When a crane gripper is set down, this part swings a lever to open the jaws. It sits round a loose 32 mm ring on the lever's pivot, between two lever plates 13.2 mm apart; an arm's edge passes 30 mm from the pivot's centre. From that centre, a fixed 5 mm pin lies 48 mm toward the gripper's middle and 26.5 mm up. A 24 mm ring on the lever lies 100 mm away, 45° below level on the same side when open, and rises 23.9° as the jaws close. The part must push ring and pin apart with at least 2.5 N m when open and 3.2 N m when closed. 240 a year.

A torsion spring fits the flat space and acts directly about the pivot. One leg lies under the fixed pin, the other on top of the moving ring, and each runs 7 mm past its contact so that it can't slip off.

I choose 3.5 mm wire, EN 10270-1 grade DH, on a 40 mm mean diameter as fitted. With 2.4 turns plus the legs' own bending, the rate is about 4.2 N m per radian. A preload of 40° gives 2.9 N m open; the further 23.9° brings 4.7 N m closed. The wire then sees 32 × 4700 / (π × 3.5³) = 1120 MPa, which only spring wire stands.

Fitted, the coil has 3.7 mm pitch and is 12.5 mm wide, inside the 13.2 mm gap. Its outside radius of 21.75 mm clears the arm by 8 mm. Closing shrinks the inside from 36.5 to about 35.4 mm, still free of the arbor.

The program draws the spring in its free shape, to which the spring maker winds it: legs 68° apart, and 2.31 turns on a 41.9 mm mean diameter at 3.88 mm pitch. Fitting it with the jaws open brings the legs to 28° and winds the coil up to 2.42 turns on 40 mm, which is the 40° preload. Made to the fitted shape, it would give no torque open and only 4.2 × 0.417 = 1.8 N m closed, short of both needs.

CAD program (FreeCAD, mm):

```python
"""Opening spring, drawn in its free shape; fitting it with the jaws open winds it up by 40°.

The solid's origin is the pivot's centre: X points away from the gripper's middle, Y up and Z along the pivot."""

import FreeCAD as App
import Part
from FreeCAD import Vector
from math import asin, atan2, cos, degrees, dist, radians, sin, sqrt


def polar(radius, angle, centre=(0, 0)):
    return centre[0] + radius * cos(radians(angle)), centre[1] + radius * sin(radians(angle))


PIVOT_Z = 480
LEVER_X = 141
LEVER_REACH, LEVER_DROOP = 100, 45  # the lever's inner leg
LEVER_PIVOT = (LEVER_X, PIVOT_Z)
LEVER_PIN = polar(LEVER_REACH, 180 + LEVER_DROOP, LEVER_PIVOT)
SMALL_RING_D = 24
CROSS_PIN = (93, 506.5)
CROSS_D = 5
SPRING_WIRE = 3.5
SPRING_R = 20  # radius and pitch as fitted
SPRING_PITCH = 3.7
SPRING_COILS = 2
SPRING_PRELOAD = 40
SPRING_OVERHANG = 7


def spring_leg(rest, rest_d):
    """The length of a leg that lies on a round rest, and its angle to the line from the pivot to that rest."""
    span, offset = dist(LEVER_PIVOT, rest), SPRING_R + (rest_d + SPRING_WIRE) / 2
    return sqrt(span**2 - offset**2) + SPRING_OVERHANG, degrees(asin(offset / span))


(SPRING_LOW_L, LOW_SPLAY), (SPRING_TOP_L, TOP_SPLAY) = spring_leg(LEVER_PIN, SMALL_RING_D), spring_leg(CROSS_PIN, CROSS_D)
SPRING_IN = LEVER_DROOP - LOW_SPLAY  # the wire's heading into the coil, and out of it, as fitted
SPRING_OUT = degrees(atan2(CROSS_PIN[1] - PIVOT_Z, CROSS_PIN[0] - LEVER_X)) + TOP_SPLAY
SPRING_WRAP = 360 * SPRING_COILS + SPRING_OUT - SPRING_IN
SPRING_W = SPRING_PITCH * SPRING_WRAP / 360
# Free, the low leg hangs lower by the preload, and the same length of wire makes fewer and larger turns in the same width
FREE_IN, FREE_WRAP = SPRING_IN + SPRING_PRELOAD, SPRING_WRAP - SPRING_PRELOAD
FREE_R, FREE_PITCH = SPRING_R * SPRING_WRAP / FREE_WRAP, SPRING_PITCH * SPRING_WRAP / FREE_WRAP
SPRING_LOW_TIP = Vector(*polar(-SPRING_LOW_L, FREE_IN, polar(FREE_R, FREE_IN - 90)), -SPRING_W / 2)
SPRING_TOP_TIP = Vector(*polar(SPRING_TOP_L, SPRING_OUT, polar(FREE_R, SPRING_OUT - 90)), SPRING_W / 2)

coil = Part.makeHelix(FREE_PITCH, SPRING_W, FREE_R)
coil.Placement = App.Placement(Vector(0, 0, -SPRING_W / 2), App.Rotation(Vector(0, 0, 1), FREE_IN - 90))
coil_start, coil_end = coil.Vertexes[0].Point, coil.Vertexes[-1].Point
low_leg = Part.makeLine(SPRING_LOW_TIP, coil_start)
top_leg = Part.makeLine(coil_end, SPRING_TOP_TIP)
path = Part.Wire([low_leg, *coil.Edges, top_leg])

section = Part.Wire(Part.Circle(SPRING_LOW_TIP, coil_start - SPRING_LOW_TIP, SPRING_WIRE / 2).toShape())
spring = path.makePipeShell([section], True, False)

result = spring
Part.show(result)
```
